- Keeps the two thin frame plates of a rescue drone apart near a tail corner, where otherwise only a printed panel joins them.
- The plates' inner faces are 44 mm apart. Each is 1.52 mm thick and has a 3.4 mm hole on the spacer's axis.
- M3 × 6 button screws are used throughout the frame.
- A printed wall passes close by; its face is 4.9 mm from the axis.
- Worst load: 130 N of pull or squeeze, when someone lifts the craft, 13 kg at most, by this corner.
- It stands outside the sealed bay, in salt spray.
- 100 a year.

This is a post with a thread at each end, so I turn it from 6061-T6 bar and anodise it against the salt. The length is the plate gap, 44 mm. A diameter of 6.35 mm leaves 1.7 mm of metal round an M3 thread and stays 1.7 mm clear of the wall.

At the threaded ends the section is π/4 × (6.35² − 3²) = 24.6 mm², so 130 N gives 5 MPa. Strength doesn't decide anything here.

An M3 × 6 screw reaches 4.5 mm past the plate. I tap 7.5 mm deep, so the screw clamps the plate before it runs out of thread. Both ends are the same, so it can't be fitted upside down, and a 0.4 mm chamfer takes the burr off each end.

The part in CadQuery (millimetres):

```python
"""Frame spacer."""

import cadquery as cq

PITCH = {2.5: 0.45, 3: 0.5, 4: 0.7, 6: 1}
LEAD_IN = 0.4
PLATE_GAP = 44
SPACER_D = 6.35

d = SPACER_D
length = PLATE_GAP
size = 3

tap_drill = round(size - PITCH[size], 2)
tap_depth = 2.5 * size
drill_depth = tap_depth + 3 * PITCH[size]

post = cq.Workplane("XY").circle(d / 2).extrude(length).edges("%CIRCLE").chamfer(LEAD_IN)

# threads stand at their major diameter
for end in ("<Z", ">Z"):
    post = post.faces(end).workplane().cboreHole(tap_drill, size, tap_depth, drill_depth)

result = post
```
